- Job: door, rear quarter and half the tail of a toy coupe. It carries the right rear wheel and swings out on the robot's shoulder.
- Datum: x outward from the centre plane, y back from the nose, z up from the ground.
- Shoulder: a tongue 11 mm wide, centred at y = 165, with a 2.5 mm pin along y at x = 40.5, z = 50. Its outer face is flat, at x = 43.5 from z = 47 to 50. The panel opens 90° and must stop when shut.
- Rear wheel: 38 mm across, 13 wide, centred at x = 45, y = 162, z = 19. Its 2.5 mm stub axle needs a seat at x = 44 and a hole 6.4 mm deep.
- Front leg: two fins, 2 mm thick, at y = 66 and 77. Their notches are 4.6 and 9.2 mm high, centred on z = 33, and open outward from x = 44.5. The fender's inside is at about x = 48.
- Cabin: lower edge at z = 55. Its mirror hangs over x = 46.5, y = 88, with its underside at z = 56.9.
- Load: 15 N from the roof, at worst at y = 78, between wheels at y = 44 and 162.
- 100,000 a year.

The load wants to fold the car at the door's front edge, so the panel must join the leg as a beam. A tab reaches 14 mm forward through both fins. The moment is 15 × 34 × 84 / 118 = 363 N mm; on a section of 1.8 × 9 mm that is 15 MPa, well under ABS's yield. The tab steps down to a point, so it finds the notches.

The outside is a 1.8 mm skin with handle, sill, tail lamp and exhaust moulded on. ABS, injection moulded, gives skin, hinge and wheel carrier in one piece.

Two cheeks straddle the shoulder's tongue with 0.23 mm a side at the pin: 0.15 mm at the skin, opened by 0.6° of draft. Spreading them to 18 mm overall steadies a long panel on a short hinge. A floor between them is the closed stop.

Behind the wheel is a 3 mm plate, with walls that tie it to the skin. Its 6 mm boss has a blind bore 0.03 mm under the axle. A small foot on the belt line rises to just under the mirror and supports it.

The model, in CadQuery:

```python
"""Right side panel. It is drawn as the left one, with x outward, and mirrored at the end, so the finished part lies at negative x."""

import math
import cadquery as cq

DRAFT, FIT_DRAFT = 1.0, 0.6
SKIN, WALL, RIB = 1.8, 1.6, 1.2  # the skin, the walls round the wheel, the walls of the tab's root
SEAM = 0.3
GROOVE_WIDE = 0.6
GROOVE_DEEP = 0.5
PLAY = 0.15
LEAD_IN = 0.3
PIN_D = 2.5
TIGHT = 0.03
EYE_R = 3
PANEL_TONGUE, PANEL_FORK = 5.5, 9  # half widths of the shoulder's tongue and of the fork round it: wide, since the hinge carries a wheel and the whole door
FRONT_AXLE, WHEELBASE, TRACK = 44, 118, 90
REAR_AXLE = FRONT_AXLE + WHEELBASE
WHEEL_R = 19
WHEEL_WIDE = 13
ARCH_R = 20.5
AXLE_D = 2.5
AXLE_LONG = 12
AXLE_BOSS = 6
AXLE_SEAT, HUB_LONG, END_PLAY, CARRIER_THICK = 44, 5.2, 0.4, 3
SILL = 11.5
BELT = 55
DOOR_SEAM = 78
KNEE_Y = 60
THIGH_LONG = 45
HIP_TO_WAIST = 18
HIP_Y = KNEE_Y + THIGH_LONG
WAIST_Y = HIP_Y + HIP_TO_WAIST
SHOULDER_UP = 42
SHOULDER_Y = WAIST_Y + SHOULDER_UP
PANEL_PIN = (40.5, SHOULDER_Y, 50)
AXLE_TIP = AXLE_SEAT + END_PLAY + HUB_LONG - AXLE_LONG  # the floor of the axle's bore, which stops the press and leaves the wheel its end play
FLANK = [  # door, rear quarter and tail half; z: (x, y) from the door's front edge to the centre of the tail
    (4, [(50.1, 70), (50, 95), (49.4, 122), (50.8, 148), (50.8, 174), (49.4, 190), (44, 200), (30, 202.2), (12, 203.2), (-3, 203.8)]),
    (20, [(49.9, 70), (49.7, 95), (48.8, 122), (50.9, 148), (50.9, 174), (49.4, 191), (44, 201.4), (30, 203.6), (12, 204.6), (-3, 205.2)]),
    (34, [(49.6, 70), (49.5, 95), (48.9, 122), (50.7, 148), (50.7, 174), (49, 191), (43.6, 200.8), (30, 203), (12, 204), (-3, 204.6)]),
    (44, [(49.2, 70), (49.1, 95), (48.7, 122), (50, 148), (49.8, 174), (47.8, 190), (42.4, 199.8), (29, 201.8), (12, 202.8), (-3, 203.4)]),
    (51, [(48, 70), (47.8, 95), (47.5, 122), (48, 148), (46.9, 174), (43.8, 189), (39, 198.8), (28, 200.2), (12, 201.1), (-3, 201.7)]),
    (57, [(43.2, 70), (43.3, 95), (43.4, 122), (43.6, 148), (41.8, 173), (38.6, 188), (34.5, 197.4), (26, 198.2), (12, 199), (-3, 199.6)]),
]
DOOR_TAB_X, DOOR_TAB_Z, DOOR_TAB_TIP = (45.5, 47.3), 33, 64
DOOR_FINS = [(66, 2.2), (DOOR_SEAM - 1, 4.5)]
MIRROR_Y = 88
MIRROR_Z = (56.9, 63.8)
MIRROR_REST = 46.5
PLANES = {"X": "YZ", "Y": "XZ", "Z": "XY"}


def polygon(points, r=0.0):
    """A closed outline, its corners rounded by r."""
    sketch = cq.Sketch().face(cq.Wire.makePolygon([cq.Vector(*p) for p in points], close=True))
    return sketch.vertices().fillet(r) if r else sketch


def rectangle(u0, u1, v0, v1):
    return [(u0, v0), (u1, v0), (u1, v1), (u0, v1)]


def oval(u, v, wide, high):
    return cq.Sketch().push([(u, v)]).slot(wide - high, high)


def stroke(points, wide):
    """A band of that width along a line of points."""
    line = [cq.Vector(*p) for p in points]
    across = [(line[min(k + 1, len(line) - 1)] - line[max(k - 1, 0)]).normalized().cross(cq.Vector(0, 0, wide / 2)) for k in range(len(line))]
    band = [p + a for p, a in zip(line, across)] + [p - a for p, a in zip(line, across)][::-1]
    return polygon([p.toTuple()[:2] for p in band])


def grown(points, by):
    """The corners of a counterclockwise outline, moved outward with its sides."""
    corners = [cq.Vector(*p) for p in points]
    out = [(b - a).normalized().cross(cq.Vector(0, 0, 1)) for a, b in zip(corners, corners[1:] + corners[:1])]
    return [(c + (m + n) * (by / (1 + m.dot(n)))).toTuple()[:2] for c, m, n in zip(corners, out[-1:] + out[:-1], out)]


def spread(long, draft=DRAFT):
    """How far a drafted wall leans over that length."""
    return long * math.tan(math.radians(draft))


def prism(sketch, axis, start, end, draft=DRAFT):
    """The sketch, which is (y, z), (x, z) or (x, y), extruded along that axis. It has its size at start and narrows toward end."""
    origin = tuple(start if axis == name else 0 for name in "XYZ")
    long = start - end if axis == "Y" else end - start
    return cq.Workplane(PLANES[axis], origin=origin).placeSketch(sketch).extrude(long, taper=draft)


def wedge(points, axis, start, end, level, draft=DRAFT):
    """A prism that narrows from start to end and has its drawn size at level."""
    return prism(polygon(grown(points, spread(abs(level - start), draft))), axis, start, end, draft)


def bore(mouth, way, long, d):
    """A hole that takes a screw, pin or peg, with its lead-in."""
    mouth, way = cq.Vector(*mouth), cq.Vector(*way)
    shaft = cq.Workplane(obj=cq.Solid.makeCylinder(d / 2, long, mouth, way))
    return shaft.union(cq.Workplane(obj=cq.Solid.makeCone(d / 2 + LEAD_IN, d / 2 - 0.1, LEAD_IN + 0.1, mouth, way)))


def spline(poles):
    """A uniform cubic B-spline with these poles, drawn through its knots."""
    p = poles
    points = [
        p[0],
        p[1] * (1 / 4) + p[2] * (7 / 12) + p[3] * (1 / 6),
        *((a + b * 4 + c) * (1 / 6) for a, b, c in zip(p[2:-4], p[3:-3], p[4:-2])),
        p[-4] * (1 / 6) + p[-3] * (7 / 12) + p[-2] * (1 / 4),
        p[-1],
    ]
    tangents = [(p[1] - p[0]) * 3, (p[-1] - p[-2]) * 3]
    return cq.Edge.makeSpline(points, tangents=tangents, parameters=[float(k) for k in range(len(points))], scale=False)


def flank(inset):
    """A solid lofted along Z through spline sections, its skin moved in by inset. Straight lines shut each section."""
    net = [[cq.Vector(x, y, z) for x, y in poles] for z, poles in FLANK]
    wires = []
    for i, row in enumerate(net):
        middle, poles = sum(row, cq.Vector(0, 0, 0)) * (1 / len(row)), []
        for j, pole in enumerate(row):
            along = sum(((row[k + 1] - row[k]).normalized() for k in (j - 1, j) if 0 <= k < len(row) - 1), cq.Vector(0, 0, 0))
            normal = along.cross(net[min(i + 1, len(net) - 1)][j] - net[max(i - 1, 0)][j]).normalized()
            flat = cq.Vector(normal.x, normal.y, 0)
            poles.append(pole - flat * (inset / flat.dot(flat) * math.copysign(1, flat.dot(pole - middle))))
        corner = cq.Vector(-3 - inset, 70, FLANK[i][0])
        wires.append(cq.Wire.assembleEdges([spline(poles), cq.Edge.makeLine(poles[-1], corner), cq.Edge.makeLine(corner, poles[0])]))
    return cq.Workplane(obj=cq.Solid.makeLoft(wires))


def arch(axle, by=0.0):
    """A wheel arch in side view, opening a little toward the sill, its outline moved outward."""
    r, lean = ARCH_R + by, math.radians(1.98)
    side, high = r * math.cos(lean), WHEEL_R + r * math.sin(lean)
    foot = side + (high - 2) * math.tan(lean)
    outline = (
        cq.Workplane("XY")
        .moveTo(axle - foot, 2)
        .lineTo(axle + foot, 2)
        .lineTo(axle + side, high)
        .threePointArc((axle, WHEEL_R + r), (axle - side, high))
        .close()
    )
    return cq.Sketch().face(outline.val())


def panel_bounds():
    """The side panel's share of the flank. Its edges lean in, so the cavity forms them."""
    outline = [(DOOR_SEAM + 0.6, SILL), (215, SILL), (215, BELT - SEAM), (DOOR_SEAM + SEAM / 2, BELT - SEAM)]
    return wedge(outline, "X", SEAM, 56, 30, FIT_DRAFT)


def rear_arch():
    well = TRACK / 2 - WHEEL_WIDE / 2 - 0.5
    return prism(arch(REAR_AXLE, spread(56 - well)), "X", 56, well)


def door_tab():
    """In side view: a point, a land for each of the shin's fins, and the root."""
    (front_y, thin), (rear_y, thick) = DOOR_FINS
    half = [(DOOR_TAB_TIP, 1.2), (front_y - 1, thin), (front_y + 2.5, thin), (rear_y - 2, thick), (DOOR_SEAM + 2, thick)]
    return polygon([(y, DOOR_TAB_Z - z) for y, z in half] + [(y, DOOR_TAB_Z + z) for y, z in half[::-1]])


def make_side_panel_left():
    """Door, rear quarter and half the tail, with the rear wheel's carrier."""
    pin_x, pin_y, pin_z = PANEL_PIN
    well = TRACK / 2 - WHEEL_WIDE / 2 - 0.5
    body = flank(0)
    sill = prism(polygon([(82, 10), (139, 10), (139, 15.6 + 5 / 52), (82, 14.6)]), "X", 46, 53)
    sill = sill.union(prism(polygon([(114, 10), (139, 10), (139, 17)]), "X", 46, 53))  # its rise toward the wheel
    panel = (
        body.union(sill.intersect(flank(-0.8)))
        .union(prism(oval(122, 46, 9, 2.2), "X", 46, 53).intersect(flank(-0.9)))  # door handle
        .union(prism(oval(29, 45, 17, 6), "Y", 196, 208).intersect(flank(-0.7)))  # tail lamp
        .union(prism(oval(30, 17.5, 12, 5), "Y", 198, 209).intersect(flank(-1.2)))  # exhaust
        .cut(flank(SKIN))
        .cut(prism(oval(29, 45, 14.6, 3.6), "Y", 208, 196).cut(body))
        .cut(prism(oval(30, 17.5, 9.6, 2.6), "Y", 209, 198).cut(flank(0.3)))
    )
    groove_floor = flank(GROOVE_DEEP)
    panel = panel.cut(prism(polygon(rectangle(-2, 14, 24, 33), 1), "Y", 208, 198).cut(groove_floor))  # number plate
    panel = panel.cut(prism(stroke([(127, 17.5), (133, 30), (134.5, 44), (133, 56)], GROOVE_WIDE), "X", 40, 53, 0).cut(groove_floor))

    inside = flank(SKIN - 0.6)
    back = well - CARRIER_THICK
    carrier = prism(arch(REAR_AXLE, WALL + spread(52 - back)), "X", 52, back)
    carrier = carrier.intersect(wedge(rectangle(130, 195, 13.5, 24.5), "X", 52, back, back))
    panel = panel.union(carrier.intersect(inside))

    for side in (-1, 1):  # the fork on the shoulder peg
        y0, y1 = sorted((pin_y + side * (PANEL_TONGUE + PLAY), pin_y + side * PANEL_FORK))
        cheek = (
            cq.Workplane("XZ", origin=(0, y0 - 1, 0))
            .moveTo(pin_x, pin_z - EYE_R)
            .lineTo(52, pin_z - 7)
            .lineTo(52, pin_z + 3.4)
            .lineTo(pin_x, pin_z + EYE_R)
            .threePointArc((pin_x - EYE_R, pin_z), (pin_x, pin_z - EYE_R))
            .close()
            .extrude(-(y1 - y0 + 2))
        )
        panel = panel.union(cheek.intersect(wedge(rectangle(y0, y1, 40, 56), "X", 52, 36, 48, FIT_DRAFT)).intersect(inside))
    floor_x = pin_x + EYE_R + 0.1
    floor = wedge(rectangle(pin_y - PANEL_TONGUE - 1, pin_y + PANEL_TONGUE + 1, pin_z - 3.3, pin_z - 1.5), "X", 52, floor_x, floor_x)
    panel = panel.union(floor.intersect(inside))  # its floor, the closed stop

    # The lead-in of the fork
    gap, mouth = PANEL_TONGUE + PLAY, pin_x - EYE_R
    flare = [(mouth + 0.9, pin_y - gap + 0.1), (mouth + 0.9, pin_y + gap - 0.1), (mouth - 0.2, pin_y + gap + 0.6), (mouth - 0.2, pin_y - gap - 0.6)]
    panel = panel.cut(prism(polygon(flare), "Z", pin_z - 4, pin_z + 4, 0))

    (inner, outer), tip, root = DOOR_TAB_X, DOOR_TAB_TIP, DOOR_FINS[1][1]
    panel = panel.union(prism(polygon(rectangle(DOOR_SEAM - 1, DOOR_SEAM + 7, DOOR_TAB_Z - root, DOOR_TAB_Z + root)), "X", inner, 48.4, 0))
    recess = rectangle(DOOR_SEAM + 2.2, DOOR_SEAM + 7 - RIB, DOOR_TAB_Z - root + RIB, DOOR_TAB_Z + root - RIB)
    panel = panel.cut(prism(polygon(recess), "X", inner, outer + 0.2))
    panel = panel.intersect(panel_bounds())

    # This tab lies behind the fender and in both notches of the shin, so door and leg are one beam until the legs are drawn out
    tab_plan = polygon([(inner, tip), (outer - 0.9, tip), (outer, tip + 3), (outer, DOOR_SEAM + 2), (inner, DOOR_SEAM + 2)])
    panel = panel.union(prism(door_tab(), "X", 44, 49, 0).intersect(prism(tab_plan, "Z", 20, 45, 0)))

    panel = panel.cut(rear_arch())
    boss_long = AXLE_SEAT - well + 0.5
    boss = cq.Solid.makeCone(AXLE_BOSS / 2, AXLE_BOSS / 2 - spread(boss_long), boss_long, cq.Vector(well - 0.5, REAR_AXLE, WHEEL_R), cq.Vector(1, 0, 0))
    panel = panel.union(cq.Workplane(obj=boss))
    panel = panel.cut(bore((AXLE_SEAT, REAR_AXLE, WHEEL_R), (-1, 0, 0), AXLE_SEAT - AXLE_TIP, AXLE_D - TIGHT))
    panel = panel.cut(bore((pin_x, pin_y - PANEL_FORK, pin_z), (0, 1, 0), 2 * PANEL_FORK + 0.5, PIN_D - TIGHT))

    # the mirror's foot, rounded on top
    side_view = polygon(rectangle(MIRROR_Y - 2, MIRROR_Y + 2, 50, MIRROR_Z[0] - 0.1), 1.2)
    foot = prism(side_view, "X", MIRROR_REST, MIRROR_REST + 1.4).union(prism(side_view, "X", MIRROR_REST, MIRROR_REST - 1.4))
    end_view = polygon(rectangle(MIRROR_REST - 1.45, MIRROR_REST + 1.45, 48, MIRROR_Z[0] - 0.05), 1.2)
    foot = foot.intersect(prism(end_view, "Y", MIRROR_Y - 3, MIRROR_Y + 3, 0))
    return panel.union(foot.cut(inside))


result = make_side_panel_left().mirror("YZ")
```
